Past each end of its swing, the elbow of a welding robot must land on a replaceable part instead of on the upper arm's casting. The elbow's lug sweeps between 77 and 93 mm from the axis and 1 mm above the seat on which the part lies. Let x run back from the struck face, and y outward from a line 77.5 mm from the axis. A rib 10 mm high then offers a flank at x 24 up to y 15, and from there, round a corner of 3 mm radius, a shoulder at y 15 back to x 46; the seat has an M4 thread, 8.5 deep, at (33, 21). The two ends of the swing are mirror images, and one stocked part should serve both. The drive presses with up to 610 N m, a crash brings about 180 J, and the part is changed with the elbow in place. That makes 800 a year.

A block between lug and rib is crushed and the castings are not. The leg fills the 24 mm to the rib's flank, is 15 wide and 10 thick. At 85 mm radius the drive gives 610 / 0.085 = 7.2 kN; on the flat 13 × 9 mm that meet, this is 61 MPa, which 1050-H14 bears without yielding. A crash of 180 J upsets the leg by about 8 mm at a mean of 22 kN, still to be tested.

The screw must stay out of the crushed length. An ear therefore reaches round the rib's corner and lies along its shoulder from x 18 to 40, with the one M4 hole at (33, 21).

The hole is plain and both faces are flat, so the piece can be turned over for the other end of the swing. It is milled from flat bar and drilled, and its back is faced to 10 mm.

The part in build123d (millimetres):

```python
"""J3 stop buffer. Soft aluminium; the elbow's lug strikes it at x = 0, and in a crash upsets its leg, which spares both castings. It is then changed, with the elbow in place.
Its ear lies round the corner of the upper arm's rib; turned over, it serves the other end of the range."""

import math
from build123d import *

CLEAR = {3: 3.4, 4: 4.5, 5: 5.5, 6: 6.6, 8: 9, 10: 11, 12: 13.5}
J3_BUFFER_Y = (-67, -57)
J3_CRUSH = (24, 15)
J3_EAR = (18, 40, 12)
J3_BUFFER_SCREW = (33, 21)
J3_RIB_ROUND = 3
DOWN = (Align.CENTER, Align.CENTER, Align.MAX)


def level(z, way=1):
    return Plane((0, 0, z), (1, 0, 0), (0, 0, way))


def bore(d, depth, lead=0):
    """A round hole down from the face, with its lead-in."""
    Cylinder(d / 2, depth, align=DOWN, mode=Mode.SUBTRACT)
    if lead:
        Cone(d / 2, d / 2 + lead, lead, align=DOWN, mode=Mode.SUBTRACT)


def holes(face, points, d, depth):
    with Locations(face), Locations(*points):
        bore(d, depth)


def polygon(corners, face=Plane.XZ, inset=0):
    """An outline through (a, b) or (a, b, radius), moved in by inset."""
    points = [Vector(*c[:2]) for c in corners]
    turn = math.copysign(1, sum(p.cross(q).Z for p, q in zip(points, points[1:] + points[:1])))
    moved, radii = [], []
    for k, p in enumerate(points):
        a, b = (p - points[k - 1]).normalized(), (points[(k + 1) % len(points)] - p).normalized()
        moved.append(p + Vector(-a.Y - b.Y, a.X + b.X) * (turn * inset / (1 + a.dot(b))))
        radii.append(corners[k][2] - inset * math.copysign(1, turn * a.cross(b).Z) if len(corners[k]) > 2 else 0)
    with BuildSketch(face) as sketch:
        Polygon(*[(p.X, p.Y) for p in moved][::int(turn)], align=None)
        for p, r in zip(moved, radii):
            if r > 0:
                fillet(sketch.vertices().sort_by_distance(p)[0], r)
    return sketch.sketch


J3_BUFFER_T = J3_BUFFER_Y[1] - J3_BUFFER_Y[0]


def j3_buffer_outline():
    (length, width), (start, end, ear) = J3_CRUSH, J3_EAR
    return [(0, 0, 1), (length, 0, 1), (length, width, J3_RIB_ROUND), (end, width, 1), (end, width + ear, 5), (start, width + ear, 8), (start, width, 3), (0, width, 1)]


def plate(outline, thickness, *patterns):
    """A flat piece on z = 0 with its (diameter, points) holes."""
    with BuildPart() as part:
        extrude(outline, thickness)
        for d, points in patterns:
            holes(level(thickness), points, d, thickness)
    return part.part


result = plate(polygon(j3_buffer_outline(), Plane.XY), J3_BUFFER_T, (CLEAR[4], [J3_BUFFER_SCREW]))
```
